At the elbow of a crane, the arm's spindle turns in a housing fixed upright through the boom. Heights are from the boom's underside.

- Boom: box tube 228.6 mm high, webs 165.1 mm apart inside, a 152 mm hole through top and bottom. The web on the brake's side has 45.2 mm holes for the brake's bosses, and 20 mm windows at 25 and 166 mm for the grease nipples.
- Arm: its top passes 53 mm below the boom.
- Bearings: two opposed, 85 × 130 × 29 mm, cone backs outward at -20 and 211 mm.
- Seals: 110 × 130 × 12 outside each bearing, 85 × 120 × 12 inside, with 22 mm between bearing and inner seal for grease from an M8 × 1 nipple.
- Brake: two 20.7 mm plugs reach the spindle from one side, at 64.5 and 126.5 mm. Their bosses are 44.8 mm across.
- Cover on top: 131.6 mm spigot, 4 mm long; three M5 on a 142 mm circle.
- Load: 5.8 kN m; no yield at 1.5 times.
- 150 a year.

The housing must pass up through the boom and stop at the right height. I turn it from S355 heavy tube, 151.8 mm across to slip through the 152 mm holes. A 156 mm collar below meets the boom's underside and sets the height. It is then welded in, and both bearing seats are bored in line afterwards.

It is 273 mm long and hangs 37 mm below the boom, which leaves 16 mm above the arm. The lower cup thus lies level with the boom's bottom wall, where its 5.8 / 0.231 = 25 kN goes straight into the steel.

Each seat is 129.93 mm, tight on its cup, with 10.9 mm of wall at the upper one. The bore then narrows to 120 mm for the inner seal and 112 mm between. Each nipple feeds the space behind its own bearing, so the brake stays dry. Two flat 45 mm seats take the bosses, with 21 mm holes for the plugs.

The part in build123d (millimetres):

```python
"""Elbow housing. Goes up through the boom until its collar meets the underside.

The origin is level with the lower cone's back, 20 mm below the boom's underside; z points up.
"""

from math import ceil, radians, sqrt, tan
from types import SimpleNamespace
from build123d import *

BOOM_Z, FLANGE_Z = 3588, 3194
ARM_TOP = 3535
WELD_GAP = 0.2  # off the diameter of a round piece that is welded into a hole
LEAD_IN, EDGE_BREAK = 1, 0.5
DRILL_POINT = 140
FLANGE_T = 25
HEAD_H = 347  # with its dust cap
BOOM_W, BOOM_H = 7 * IN, 9 * IN
ARM_W = ARM_H = 5.5 * IN
SPOT_DEPTH = 1
COLLAR_D, COLLAR_DROP, HOUSING_H = 156, 37, 273
HOUSING_HOLE = 152  # in the boom
MAIN = SimpleNamespace(  # the crane's other pivot, at the mast
    neck=140, outside=220,
    hole=125,  # in the boom, which sits on the neck ring
    neck_lead=3.5, seat_lead=2.75,  # a side, ISO 6194's lead-ins for the seals' lips
    seat=120, cup=180, width=38, cup_w=29, cage_room=173,  # ISO 355 bearing 32024 X
    spread=236, waist=118, bore=70, inside=150,
    seal_w=15, sleeve_h=34,  # lip seal 140 x 180 x 15 of DIN 3760's form A
    inner_seal=160,  # DIN 3760 lip seal 120 x 160 x 12
    thread=115, nut_d=148, nut_h=24, clamp_r=65.5,  # ISO 261 M115 x 2
    clip=SimpleNamespace(shaft=108, groove=103.25, slot=3.05, land=7, t=2.77, back=10, lug=10, eye=3.2),  # ASME B18.27, 4 1/4 in
    boss_pad=106.5, nipple_pad=108.5, brakes=(90, 150), brake_rows=(0,),  # angles, and heights from the track's middle
)
ELBOW = SimpleNamespace(
    neck=110, outside=HOUSING_HOLE - WELD_GAP,
    hole=90,  # in the arm, which sits on the spindle's head
    neck_lead=2.75, seat_lead=2.25,  # a side, ISO 6194's lead-ins for the seals' lips
    seat=85, cup=130, width=29, cup_w=22, cage_room=125,  # ISO 355 bearing 32017 X
    spread=231, waist=83, bore=50, inside=112,
    seal_w=12, sleeve_h=18,  # DIN 3760 lip seal 110 x 130 x 12
    inner_seal=120,  # DIN 3760 lip seal 85 x 120 x 12
    thread=80, nut_d=120, nut_h=22, clamp_r=50,  # ISO 261 M80 x 2
    clip=SimpleNamespace(shaft=75, groove=72, slot=2.65, land=4.5, t=2.5, back=7, lug=8.4, eye=3),  # DIN 471
    boss_pad=72.5, nipple_pad=75, brakes=(90,), brake_rows=(-31, 31),  # one above the other, with room for torch and spanner
)
CUP_FIT, CONE_FIT = -0.07, -0.02  # R7 and g6: the load turns with the spindle, so the cups are tight and the cones slide on
SHANK_FIT = 0.06  # H7/r6 in tube and doublers
BLEND_R = 40  # from shank to cone seat, where the moment is greatest
BORE_RAMP = 2
SLEEVE_PLAY = 0.1
SEAL_GAP = 4  # between outer seal and cone
GREASE_ROOM, INNER_SEAL_W = 22, 12  # each nipple feeds its own bearing, and the brake stays dry
TRACK_FIT = -0.2  # the low end of h11 under the inner seals, so that a cone passes without scoring their tracks
RELIEF_W = 4
TAKE_UP = 2
BACK_OFF = 1.5  # a nut that comes loose stops here, on its circlip
BACK = 90  # the side that carries the nipples
NIPPLE_D = 8
NIPPLE_CORE, NIPPLE_TAP, NIPPLE_SPOT, NIPPLE_IN = 7, 9, 16, 16
SEAT_D = 45
BOSS_L = 60
PLUG_HOLE = 21
PLUG_IN_BOSS = 4
SPINDLE_HEAD_T = 9
MOUTH_STEP = 2
COVER_CIRCLE = 142
DUST_T = 6
DUST_CIRCLE = 200
CAP_SCREWS = 3
CAP_CORE = 4.2
CAP_TAP = 12
CAP_DRILL = 16
CAP_SCREW = SimpleNamespace(d=5, head_d=11.2, key=3)
HEAD_Z = FLANGE_Z + FLANGE_T
COVER_Z = BOOM_Z - COLLAR_DROP + HOUSING_H
DUST_Z = HEAD_Z + HEAD_H - DUST_T
for pivot in (MAIN, ELBOW):
    pivot.shank = pivot.hole + SHANK_FIT
    pivot.blend_l = sqrt(BLEND_R ** 2 - (BLEND_R - (pivot.shank - pivot.seat - CONE_FIT) / 2) ** 2)
    pivot.mouth = SEAL_GAP + pivot.seal_w + LEAD_IN
    pivot.spacer_h = SEAL_GAP + pivot.width - pivot.cup_w
    pivot.entry = pivot.cup + 2 * LEAD_IN
    pivot.track = pivot.seat + TRACK_FIT
    pivot.seal_floor = pivot.width + GREASE_ROOM + INNER_SEAL_W
    pivot.slide_from = pivot.spread - pivot.width - TAKE_UP
    pivot.nut_at = pivot.spread + pivot.sleeve_h
    pivot.thread_from = pivot.nut_at - TAKE_UP
    pivot.relief_from = pivot.thread_from - RELIEF_W
    pivot.thread_to = pivot.nut_at + pivot.nut_h + BACK_OFF
    pivot.end = ceil(pivot.thread_to + pivot.clip.slot + pivot.clip.land)
    pivot.nipples = (pivot.width + NIPPLE_IN, pivot.spread - pivot.width - NIPPLE_IN)
    pivot.plug_l = pivot.boss_pad + PLUG_IN_BOSS - pivot.waist / 2
    pivot.cap_seat = pivot.bore + MOUTH_STEP
    pivot.cap_circle = (pivot.hole + pivot.bore) / 2
MAIN.z, MAIN.way = DUST_Z - MAIN.mouth, -1
ELBOW.z, ELBOW.way = BOOM_Z - COLLAR_DROP + ELBOW.mouth, 1
for pivot, gap, depth in ((MAIN, BOOM_Z - MAIN.z, BOOM_H), (ELBOW, ELBOW.z - ARM_TOP, ARM_H)):
    pivot.ring_h = gap + SPOT_DEPTH
    pivot.head_at = SPOT_DEPTH - gap - depth
    pivot.back = pivot.head_at - SPINDLE_HEAD_T
    pivot.neck_ring = pivot.ring_h, pivot.hole + 2 * EDGE_BREAK, ceil(pivot.blend_l)  # from the first cone to the tube, clear of the blend
    pivot.sleeve = pivot.sleeve_h, pivot.seat + SLEEVE_PLAY + 2 * LEAD_IN, LEAD_IN  # from the second cone to the nut
COLLAR_TOP = COLLAR_DROP - ELBOW.mouth
MAIN.top, MAIN.screw_circle = MAIN.mouth, DUST_CIRCLE
ELBOW.top, ELBOW.screw_circle = COVER_Z - ELBOW.z, COVER_CIRCLE
UP = (Align.CENTER, Align.CENTER, Align.MIN)
DOWN = (Align.CENTER, Align.CENTER, Align.MAX)


def half_section(*points):
    """The half section of a round piece, from its (radius, height) corners."""
    with BuildSketch(Plane.XZ) as section:
        Polygon(*points, align=None)
    return section.sketch


def tapped_hole(d, depth, core, drilled):
    """A blind tapped hole below the origin, with the drill's point."""
    point = core / 2 / tan(radians(DRILL_POINT / 2))
    with BuildPart(mode=Mode.PRIVATE) as hole:
        revolve(half_section((0, 0), (d / 2, 0), (d / 2, -depth), (core / 2, -depth), (core / 2, -drilled), (0, -drilled - point)), Axis.Z)
    return hole.part


def radial(angle, radius, z):
    """A place on a housing's wall, with its z pointing outward."""
    return Rot(0, 0, angle) * Pos(radius, 0, z) * Rot(0, 90, 0)


def brake_places(p, out=0):
    return [radial(angle, p.boss_pad + out, p.way * (p.spread / 2 + row)) for angle in p.brakes for row in p.brake_rows]


def nipple_places(p):
    return [radial(BACK, p.nipple_pad, p.way * at) for at in p.nipples]


def cap_screw_places(circle):
    return [Rot(0, 0, k * 360 / CAP_SCREWS) * Pos(circle / 2, 0) for k in range(CAP_SCREWS)]


def housing(p, *outline):
    """Heavy tube with seats for a cup and two seals at each end; the origin is level with the first cone's back."""
    entry, seat, seal, inside = p.entry / 2, (p.cup + CUP_FIT) / 2, p.inner_seal / 2, p.inside / 2
    seats = [(entry, -p.mouth), (seat, BORE_RAMP - p.mouth), (seat, p.width),
             (seal + LEAD_IN, p.width), (seal, p.width + BORE_RAMP), (seal, p.seal_floor), (inside, p.seal_floor)]
    corners = [*outline, (entry, outline[-1][1]), *[(r, p.spread - z) for r, z in seats], *reversed(seats)]
    with BuildPart() as tube:
        revolve(half_section(*[(r, p.way * z) for r, z in corners]), Axis.Z)
        with Locations(*brake_places(p)):
            Cylinder(SEAT_D / 2, BOSS_L, align=UP, mode=Mode.SUBTRACT)
            Cylinder(PLUG_HOLE / 2, inside, align=DOWN, mode=Mode.SUBTRACT)
        with Locations(*nipple_places(p)):
            Cylinder(NIPPLE_SPOT / 2, NIPPLE_TAP, align=UP, mode=Mode.SUBTRACT)
            Cylinder(NIPPLE_D / 2, NIPPLE_TAP, align=DOWN, mode=Mode.SUBTRACT)
            Cylinder(NIPPLE_CORE / 2, inside, align=DOWN, mode=Mode.SUBTRACT)
        with Locations((0, 0, p.top)), Locations(*cap_screw_places(p.screw_circle)):
            add(tapped_hole(CAP_SCREW.d, CAP_TAP, CAP_CORE, CAP_DRILL), mode=Mode.SUBTRACT)
    return tube.part


collar, outside = COLLAR_D / 2, ELBOW.outside / 2

result = housing(ELBOW, (collar - LEAD_IN, -ELBOW.mouth), (collar, LEAD_IN - ELBOW.mouth), (collar, COLLAR_TOP),
               (outside, COLLAR_TOP), (outside, ELBOW.top - LEAD_IN), (outside - LEAD_IN, ELBOW.top))
```
